In a fraction collector's outlet, liquid from a chromatography column must leave as separate, countable drops. This part takes the tubing and forms them. Heights are from the upper face of the holder's neck.

- Holder: thread M12 × 1 from 0 down to −10; below it an 11 mm bore to −12, then 10.2 mm.
- Glass tube, 10 mm outside and 8 mm inside: upper rim at −13. It lies loose and must be kept from rising.
- A light beam crosses the glass at −32; drops must have let go by then.
- Tubing: 1/16 inch, in a 1/4-28 flat-bottom fitting, from above.
- Buffers, salts and solvents; nothing may leach into the sample.
- Removed by hand or spanner for cleaning.
- 400 a year.

Everything the sample touches here is this one part, so it is PTFE: inert, and poorly wetted, so that drops let go cleanly. It is turned from rod, tip first, then drilled and tapped from the head.

The tip ends at −21, 11 mm above the beam, so a drop is falling freely when it is counted. The stem is 4 mm across and leaves 2 mm all round to the glass. It tapers to 2.4 mm at the end, so that drops hang from a small, constant edge.

Above the stem, a 10 mm shoulder ends 0.1 mm over the glass's rim and keeps the glass down without squeezing it.

The port is 8 mm deep with a flat floor. The passage below is 1.2 mm, narrower than the tubing, which therefore butts on the floor and leaves little dead volume. The 18 mm head has two flats, 14 mm apart, for fingers or a spanner.

CAD program (build123d, mm):

```python
"""Drop former. Takes the tubing in a flat-bottom port and lets the drops go from its tip; two flats take fingers or a 14 spanner.
z = 0 lies 11 mm below the upper face of the holder's neck, on which the head seats."""

from build123d import *

FINE_RELIEF = 2
FINE_RELIEF_DEPTH = 0.7
LEAD_IN = 0.5
NECK_L = 11
SHIELD_D = 10
SHIELD_Z = (-28, -2)
FORMER_THREAD, FORMER_HEAD, FORMER_FLATS, FORMER_STEM, FORMER_TIP = 12, (18, 10), (14, 7), 4, -10
PASSAGE_D = 1.2  # narrower than the tubing, which butts on the port's floor
PORT_D = 6.35
PORT_BORE = 5.5
PORT_L = 8
PORT_THREAD = 6.5
CUT = Mode.SUBTRACT
STANDING = (Align.CENTER, Align.CENTER, Align.MIN)


def block(xs, ys, zs, mode=Mode.ADD):
    with Locations((xs[0], ys[0], zs[0])):
        Box(xs[1] - xs[0], ys[1] - ys[0], zs[1] - zs[0], align=Align.MIN, mode=mode)


def disc(d, z0, z1, mode=Mode.ADD):
    with Locations((0, 0, z0)):
        Cylinder(d / 2, z1 - z0, align=STANDING, mode=mode)


def both(size):
    return -size / 2, size / 2


def half_section(points):
    with BuildSketch(Plane.XZ) as section:
        Polygon(*points, align=None)
    return section.sketch


r, head, top, pilot = FORMER_THREAD / 2, FORMER_HEAD[0] / 2, NECK_L + FORMER_HEAD[1], SHIELD_D / 2
root, relief, keeps = r - FINE_RELIEF_DEPTH, NECK_L - FINE_RELIEF, SHIELD_Z[1] + 0.1
tip = [(0, FORMER_TIP), (1.2, FORMER_TIP), (FORMER_STEM / 2, FORMER_TIP + 3), (FORMER_STEM / 2, keeps), (pilot, keeps), (pilot, 2)]
plug = [(r, 3), (r, relief), (root, relief), (root, NECK_L), (head - 2, NECK_L), (head, NECK_L + 2), (head, top - LEAD_IN), (head - LEAD_IN, top), (0, top)]
with BuildPart() as former:
    revolve(half_section(tip + plug), Axis.Z)
    with PolarLocations(0, 2):
        block((FORMER_FLATS[0] / 2, head), both(2 * head), (top - FORMER_FLATS[1], top), CUT)
    disc(PORT_D, top - PORT_THREAD, top, CUT)
    disc(PORT_BORE, top - PORT_L, top, CUT)
    Hole(PASSAGE_D / 2)

result = former.part
```
